This nut closes the top of a bottle jack. Heights are from its seat, a 1 mm sealing ring on top of the oil tank's shell.

- Shell: neck bore 72.6 mm; the sealing ring is 79 mm outside.
- Pressure cylinder: M64 x 1.5 outside, its end at -4.5 mm. The nut screws onto it and clamps the shell.
- Ram: 41.9 mm, guided by the nut. Its 49.9 mm piston must stop at -3 mm, with up to 129 kN.
- Tank oil must not creep out along the ram, nor grit get in. The room above the piston must breathe into the tank.
- A part of the press hangs 20 mm above the seat.
- Fitters tighten it with a large spanner.
- The maker has a forge but no dependable foundry. 3,000 a year.

I forge the nut in C45 with a 60 mm hexagon and 5° of draft, then turn skirt, bore, groove and thread in one chucking so that they run true. It stands 16 mm above its seat, 4 mm under the part overhead. An 80 mm flange, 5 mm thick, covers the sealing ring.

The 42 mm bore guides the ram. The piston lands on the shoulder round it, about 504 mm² outside the chamfer, so 129 kN gives 256 MPa. From there the force runs down a 72 mm skirt, 20 mm long, into 13.9 mm of thread. At the thread relief the skirt's wall is only 3.7 mm: 162 MPa in plain tension, and more with bending. I expect slight local yielding there, to be checked by test.

A groove 45.3 mm in diameter holds a 41.5 x 2 O-ring against the ram. A 2 mm hole through the relief vents the room above the piston into the tank.

The part in FreeCAD (millimetres):

```python
"""Top nut."""

import math

import FreeCAD as App
import Part
from FreeCAD import Vector

STROKE = 125
DRAFT = 5
SHELL_TOP = 174
FLANGE_D, FLANGE_THICK, NUT_AF, NUT_TOP, FORGE_R = 80, 5, 60, 191, 2
CYLINDER_D = 64
RELIEF = 3.15
RELIEF_D = 64.6
FLOOR = 19
GASKET = 1  # sealing rings at the shell's ends
PISTON_TOP = 28
SKIRT_D = 72
SKIRT_LENGTH = 20
NUT_BORE = 42
WIPER_D, WIPER_WIDTH, WIPER_Z = 45.3, 2.5, 176.5  # groove for an O-ring 41.5 x 2
VENT_D = 2
RAM_STOP = FLOOR + PISTON_TOP + STROKE
NUT_Z = SHELL_TOP + GASKET
VENT_Z = RAM_STOP - RELIEF / 2


def hexagon_outline(z, inset):
    """The hexagon with rounded corners at height z, drawn in by inset."""
    corner_r = 2 * FORGE_R
    centre_r = (NUT_AF / 2 - corner_r) / math.cos(math.pi / 6)
    arcs = []
    for i in range(1, 7):
        a = math.radians(60 * i)
        centre = Vector(centre_r * math.cos(a), centre_r * math.sin(a), z)
        arcs.append(
            Part.makeCircle(
                corner_r - inset, centre, Vector(0, 0, 1), 60 * i - 30, 60 * i + 30
            )
        )
    edges = []
    for i, arc in enumerate(arcs):
        start = arcs[i - 1].Vertexes[-1].Point
        edges += [Part.makeLine(start, arc.Vertexes[0].Point), arc]
    return Part.Wire(edges)


def nut_head():
    """The top nut's flange, and its hexagon as forged."""
    top = NUT_TOP - NUT_Z
    inset = (top - FLANGE_THICK) * math.tan(math.radians(DRAFT))
    hexagon = Part.makeLoft(
        [hexagon_outline(FLANGE_THICK, 0), hexagon_outline(top, inset)], True, True
    )
    head = Part.makeCylinder(FLANGE_D / 2, FLANGE_THICK).fuse(hexagon).removeSplitter()
    # the hexagon's foot and its top, without the flange's rim
    edges = [
        e
        for e in head.Edges
        if e.BoundBox.ZLength < 0.1
        and e.BoundBox.ZMin > FLANGE_THICK - 0.1
        and e.BoundBox.XMax < SKIRT_D / 2
    ]
    return head.makeFillet(FORGE_R, edges)


skirt = Part.makeCylinder(SKIRT_D / 2, SKIRT_LENGTH, Vector(0, 0, -SKIRT_LENGTH))
bore = Part.makeCylinder(
    NUT_BORE / 2,
    SKIRT_LENGTH + NUT_TOP - NUT_Z + 2,
    Vector(0, 0, -SKIRT_LENGTH - 1),
)
ram_stop = RAM_STOP - NUT_Z
cylinder = Part.makeCylinder(
    CYLINDER_D / 2, SKIRT_LENGTH, Vector(0, 0, ram_stop - SKIRT_LENGTH)
)
relief = Part.makeCylinder(RELIEF_D / 2, RELIEF, Vector(0, 0, ram_stop - RELIEF))
wiper = Part.makeCylinder(WIPER_D / 2, WIPER_WIDTH, Vector(0, 0, WIPER_Z - NUT_Z))
vent = Part.makeCylinder(
    VENT_D / 2,
    SKIRT_D - CYLINDER_D,
    Vector(0, -SKIRT_D / 2, VENT_Z - NUT_Z),
    Vector(0, 1, 0),
)

part = nut_head().fuse(skirt).removeSplitter()
part = part.cut(bore).cut(cylinder).cut(relief).cut(wiper).removeSplitter()
bore_edges = [
    e
    for e in part.Edges
    if isinstance(e.Curve, Part.Circle) and abs(e.Curve.Radius - NUT_BORE / 2) < 1e-4
]
part = part.makeChamfer(0.5, [min(bore_edges, key=lambda e: e.BoundBox.ZMin)])

result = part.cut(vent)
Part.show(result)
```
